The base is a balance's tub and carries every other unit. Datum: bench under the pan's middle; x right, y back, z up, mm.
- Cell: (±16,−76,17), (0,−27,26.5), M4 from below.
- Housing: M4 at (±72,±45,71.5); 2.9 screws from below at (±91,−222,20.4), tilted 18°. Its skirt leaves x ±104, y −238 to 116; its lower edge lies at z 51 behind y −103 and falls at 18°, parallel to the display, to z 10.5 at y −228.
- M3 at z 20: hood (±49,−110/40), lift (±14,50), boards (−74/−7/74,67.5/105.5), (−94.5/−59.5,±29.5), (59.5/94.5,−7.5/27.5).
- Levelling motors: M4 at (±84.4,−114.2,35.5), (±59.7,−138.9,35.5). Their pinions, at (±77.7,−132.2), must not drop below z 25.
- Feet: M8×1 at (±88.5,−143/94); fixed sole (0,94,2). Front feet, drawn with their tops at z 7 and their gears' undersides at z 24, stop 2.5 in, 3.5 out, by 2 mm dogs at radius 8; the gears' dogs reach down to z 22.75.
- Rear sockets (x,z): 12×13 (−59,27.6); 13.5×7.5 (−39/−21,23.2); 17.5×15 (12,28.4); 33×14 (48,27.9).
- Hook passes at (0,0); 6 mm lock pin behind the rear wall.

Load: 360 N. Wiped wet. 4,000 yearly.

Seats and posts at many heights, 4,000 times a year, call for die casting, here in aluminium A380. The floor is 4.5 mm, the walls 3 mm with 1.5° of draft, and the rear socket windows need a slide.

The cell's three seats are milled in one set-up, so they lie true to each other. Their screws sit in recesses from below.

The four housing towers rise 57 mm from the floor. Solid, they would be thick lumps that shrink and leave pores. They are cored from below to walls of about 2.7 mm, under a 7 mm cap for the M4 thread.

At each end of a front foot's travel its dog meets a 3 mm pin sideways. This happens half a turn before the faces touch, so the thread cannot jam.

A 10 mm port lets the hook through, and an eye with an 8 mm hole stands out behind for the lock. Powder coating protects the casting; the threads and the cell's three seats are masked, since a coat on the seats would spoil their truth.

The part in CadQuery (millimetres):

```python
"""Base."""

import math
import cadquery as cq

SLOPE, DECK_Z, CREASE_Y = 18, 74, -115
WALL = 2.5
FACE = cq.Location((0, CREASE_Y, DECK_Z), (1, 0, 0), SLOPE)
NOSE_SCREWS, NOSE_SEAT = [(x, -118) for x in (-91, 91)], -18
BASE_W, BASE_FRONT, BASE_REAR, BASE_R = 207, -238, 115, 7
BASE_Z, RIM_Z, LIP_Z, RIM_DEPTH, BASE_DRAFT = 10, 54, 17, 22.5, 1.5
FLOOR, BASE_WALL, BOSS_Z, CAP, EYE_Y, PORT_D = 4.5, 3, 20, 7, 129, 10
TOWERS = [(x, y) for x in (-72, 72) for y in (-45, 45)]
CELL_Z = 17
CELL_SCREWS = [(-16, -76, CELL_Z), (16, -76, CELL_Z), (0, -27, 26.5)]
LIFT_Y = 50
GUIDE_X = 14
HOOD_W = 84
HOOD_FRONT = -134
HOOD_REAR = 61.5
HOOD_SCREWS = [(x, y) for x in (-49, 49) for y in (-110, 40)]
FOOT_X = 88.5
FRONT_FOOT_Y = -143
REAR_FOOT_Y = 94
SOLE_T = 2
FOOT_IN = 2.5
FOOT_OUT = 3.5
FOOT_PITCH = 1
SPINDLE_D = 8
MODULE = 0.8
GEAR_TEETH = 24
PINION_TEETH = 14
PINION_Z = 25.5
STEPPER_Z = 35.5
STEPPER_EARS = [(-17.5, 8), (17.5, 8)]
DOG_R, DOG_W, DOG_H, DOG_PIN = 8, 2, 1.25, 3
TURN_IN, TURN_OUT = 360 * FOOT_IN / FOOT_PITCH, 360 * FOOT_OUT / FOOT_PITCH
FEET = [(x, y) for y in (FRONT_FOOT_Y, REAR_FOOT_Y) for x in (-FOOT_X, FOOT_X)]
DRIVES = [
    cq.Location((x, y, 0), (0, 0, 1), math.copysign(45, x))
    * cq.Location((0, MODULE * (GEAR_TEETH + PINION_TEETH) / 2 + 0.1, 0))
    for x, y in FEET[:2]
]
BOARD_T = 1.6
MAIN_AT = (0, 86.5)
MAIN_HOLES = [(x, y) for x in (-74, -7, 74) for y in (-19, 19)]
MEASURING_AT = (-77, 0)
MEASURING_HOLES = [(x, y) for x in (-17.5, 17.5) for y in (-29.5, 29.5)]
DRIVER_AT = (77, 10)
DRIVER_HOLES = [(x, y) for x in (-17.5, 17.5) for y in (-17.5, 17.5)]
BOARDS = [(MAIN_AT, MAIN_HOLES), (MEASURING_AT, MEASURING_HOLES), (DRIVER_AT, DRIVER_HOLES)]
PORTS = {"jack": (-59, 6, 12, 13), "USB 1": (-39, 1.6, 13.5, 7.5), "USB 2": (-21, 1.6, 13.5, 7.5),
         "RJ45": (12, 6.8, 17.5, 15), "D-sub": (48, 6.3, 33, 14)}


def tan(degrees):
    return math.tan(math.radians(degrees))


def moved(points, by):
    return [(x + by[0], y + by[1]) for x, y in points]


def at_height(points, z):
    return [(x, y, z) for x, y in points]


def slope_y(z, depth):
    """Where the plane that lies so deep under the display reaches the height z."""
    return CREASE_Y + (z - DECK_Z + depth / math.cos(math.radians(SLOPE))) / tan(SLOPE)


def across(points):
    """A side view (y, z), run right across the product."""
    return cq.Workplane("YZ", origin=(-200, 0, 0)).polyline(points).close().extrude(400)


def rounded(w, h, r):
    """A rectangle with rounded corners."""
    return cq.Sketch().rect(w, h).vertices().fillet(r)


def pegs(places, d, h, draft):
    """Drafted bosses or core pins, d across at their tips, which lie at the places given; they widen over h, up or down."""
    root = d / 2 + abs(h) * tan(draft)
    low, high = (d / 2, root) if h > 0 else (root, d / 2)
    return cq.Workplane("XY").newObject(
        [cq.Solid.makeCone(low, high, abs(h), cq.Vector(x, y, z + min(h, 0))) for x, y, z in places]
    )


RIM = [(-300, LIP_Z), (slope_y(LIP_Z, RIM_DEPTH), LIP_Z), (slope_y(RIM_Z, RIM_DEPTH), RIM_Z), (200, RIM_Z)]
BOARD_SCREWS = [place for at, holes in BOARDS for place in moved(holes, at)]
BOSSES = BOARD_SCREWS + HOOD_SCREWS
GUIDES = [(-GUIDE_X, LIFT_Y), (GUIDE_X, LIFT_Y)]
STEPPER_POSTS = [(drive * cq.Location((x, y, 0))).toTuple()[0][:2] for drive in DRIVES for x, y in STEPPER_EARS]
KEEPERS = [drive.toTuple()[0][:2] for drive in DRIVES]  # posts that keep the pinions on their shafts
NOSE_SEATS = [FACE * cq.Location((x, y, NOSE_SEAT)) for x, y in NOSE_SCREWS]
EYE_HOLE = (0, EYE_Y - 8)


def dog_pins(turn, z):
    """Where the pins stand that the front feet's dogs meet after this turn."""
    beside = math.copysign(math.degrees(math.asin((DOG_W + DOG_PIN) / 2 / DOG_R)), turn)
    return [
        (cq.Location((x, y, z), (0, 0, 1), turn + beside) * cq.Location((0, DOG_R, 0))).toTuple()[0]
        for x, y in FEET[:2]
    ]


def base_form(inset, floor):
    """The tub's outer skin, moved in by inset, from the height floor up to the rim's highest level."""
    return (
        cq.Workplane("YX", origin=(0, (BASE_FRONT + BASE_REAR) / 2, RIM_Z))
        .placeSketch(rounded(BASE_REAR - BASE_FRONT - 2 * inset, BASE_W - 2 * inset, BASE_R - inset))
        .extrude(RIM_Z - floor, taper=BASE_DRAFT)
        .faces("<Z").edges().fillet(1.5)
    )


def nose_post(seat, d, below):
    """An upright cone, cut off parallel to the display so far below a nose seat."""
    x, y, _ = seat.toTuple()[0]
    cone = cq.Solid.makeCone(d / 2 + 1, d / 2, 20, cq.Vector(x, y + 1.5, BASE_Z))
    above = cq.Workplane(cq.Plane(seat * cq.Location((0, 0, -below)))).rect(60, 60).extrude(40)
    return cq.Workplane(obj=cone).cut(above)


floor = BASE_Z + FLOOR
base = (
    base_form(0, BASE_Z)
    .cut(base_form(BASE_WALL, floor))
    .cut(across([*RIM, (200, 100), (-300, 100)]))
)

# bosses and hollow posts, rails that close the hood below, and ribs that carry the cell
for places, d, top in (
    (BOSSES, 6.4, BOSS_Z),
    (GUIDES, 7.5, BOSS_Z),
    (FEET, 13, BOSS_Z),
    (TOWERS, 10, DECK_Z - WALL),
    (STEPPER_POSTS, 9, STEPPER_Z),
    (KEEPERS, 6.4, PINION_Z - 0.5),
    *(([(x, y)], 13, z) for x, y, z in CELL_SCREWS),
):
    base = base.union(pegs(at_height(places, top), d, floor - top, 2 if top > BOSS_Z else 3))
for x in (-(HOOD_W + 6) / 2, (HOOD_W + 6) / 2):
    base = base.union(
        cq.Workplane("XY", origin=(x, (HOOD_FRONT + HOOD_REAR) / 2, floor))
        .placeSketch(rounded(4, HOOD_REAR - HOOD_FRONT, 1.5))
        .extrude(BOSS_Z - floor, taper=3)
    )
roots = [
    edge
    for face in base.faces("|Z").vals()
    if abs(face.Center().z - floor) < 0.01
    for hole in face.innerWires()
    for edge in hole.Edges()
]
base = base.newObject(roots).fillet(0.8)
base = base.union(
    cq.Workplane("XY", origin=(0, 0, floor))
    .pushPoints([(0, y) for _, y, _ in CELL_SCREWS[1:]])
    .rect(HOOD_W + 6, 5)
    .extrude(1.2, taper=5)
)
for places, d, top in (
    (TOWERS, 5, DECK_Z - WALL - CAP),
    (STEPPER_POSTS, 4.6, STEPPER_Z - CAP),
    (FEET, 5.6, BOSS_Z),
    *(([(x, y)], 8.4, z - 4) for x, y, z in CELL_SCREWS),
):
    base = base.cut(pegs(at_height(places, top), d, BASE_Z - top, 2 if top > BOSS_Z else 3))

# the towers' long core pins run on through their caps, and are held in both halves of the die
base = base.cut(pegs(at_height(TOWERS, DECK_Z - WALL), 2.5, -CAP, 2))

# pins for the dogs, and the port for weighing below the balance
base = (
    base.union(pegs(dog_pins(TURN_IN, BASE_Z - DOG_H), DOG_PIN, DOG_H, 2))
    .union(pegs(dog_pins(-TURN_OUT, BOSS_Z), DOG_PIN, floor - BOSS_Z, 2))
    .cut(pegs([(0, 0, floor)], PORT_D, -FLOOR, 1.5))
)
for seat in NOSE_SEATS:
    base = base.union(nose_post(seat, 14, 0)).cut(nose_post(seat, 9, 3))

# the fixed third point on which it pivots while it levels
base = base.union(pegs([(0, REAR_FOOT_Y, SOLE_T)], 15, BASE_Z - SOLE_T, 3))
base = base.cut(pegs([(0, REAR_FOOT_Y, SOLE_T + 3)], 9, floor - SOLE_T - 3, 3))

# eye for a cable lock
base = base.union(
    cq.Workplane("YX", origin=(0, EYE_Y - 10, floor)).placeSketch(rounded(20, 20, 6)).extrude(FLOOR, taper=3)
)
base = base.cut(pegs([(*EYE_HOLE, floor)], 8, -FLOOR, 5))

# windows for the rear ports
for x, z, w, h in PORTS.values():
    base = base.cut(
        cq.Workplane("XZ", origin=(x, BASE_REAR + 1, BOSS_Z + BOARD_T + z))
        .placeSketch(rounded(w + 0.6, h + 0.6, 1.8))
        .extrude(BASE_WALL + 2.5, taper=4)
    )

for places, d, top, depth in (
    (BOSSES + GUIDES, 3, BOSS_Z, 6),
    (BOSSES + GUIDES, 2.5, BOSS_Z, 7.5),
    (FEET, SPINDLE_D, BOSS_Z, 11),
    (TOWERS, 4, DECK_Z - WALL, CAP),
    (STEPPER_POSTS, 4, STEPPER_Z, CAP),
    *(([(x, y)], 4.3, z, 5) for x, y, z in CELL_SCREWS),
):
    base = base.cut(cq.Workplane("XY", origin=(0, 0, top)).pushPoints(places).circle(d / 2).extrude(-depth))
for seat in NOSE_SEATS:
    base = base.cut(cq.Workplane(cq.Plane(seat)).circle(1.8).extrude(-3.5))

result = base
```
